A fume-extracted bench cabinet needs a spigot for its exhaust line, 60 a year. It stands on the outside of a 1.5 mm steel side wall, round a 94 mm hole, and a thin galvanised duct elbow with a 98.8 mm bore is pushed over it. The elbow's mouth stops 2 mm from the wall, its bore is straight for 59 mm, and a 9 mm band clamp sits between 8 and 17 mm from the wall; elbow, hose and clamps weigh about 0.4 kg, and the air carries solvent and acid vapour.

The collar has to carry a light duct, seal under a clamp and join a steel wall. I make it from 1.5 mm DC01 sheet, laser cut as a strip, rolled and seam welded, because the same steel welds straight to the cabinet and is painted with it.

The outside diameter is 98.2 mm, 0.6 mm under the elbow's bore, with the seam weld ground flush. A collar of 98.8 mm, equal to the bore, would leave no room for paint: at about 0.08 mm a side it would grow to 98.96 mm, 0.16 mm over the bore, and the elbow couldn't be pushed on by hand. Painted, the smaller collar has about 0.4 mm of play in the elbow; a bead of duct sealant round the collar fills that. The band clamp can't be relied on to shrink an unslit steel elbow so far, so three 4.2 mm self-drilling screws, evenly spaced 26 mm from the wall, go through elbow and collar and hold the joint, with sealant under their heads. The inside diameter is 95.2 mm, so the whole end face stands on sheet, 0.6 mm outside the edge of the 94 mm hole, where it can be welded.

A length of 35 mm puts 33 mm inside the elbow. The clamp band ends at 17 mm, so it presses on a fully backed wall, and the collar stays within the elbow's straight part. The rolled strip meets with a 0.2 mm gap for the seam weld.

The part in CadQuery (millimetres):

```python
"""Duct collar."""

import cadquery as cq

T = 1.5  # cabinet sheet
DUCT_D = 100

r = DUCT_D / 2 - 0.9  # leaves room for paint in the elbow's 98.8 bore
collar = cq.Workplane("XY").circle(r).circle(r - T).extrude(35)
seam = cq.Workplane("XY", origin=(0, -r - 1, 0)).box(
    0.2, r + 1, 35, centered=(True, False, False)
)
collar = collar.cut(seam)  # welded seam, ground flush outside

result = collar
```
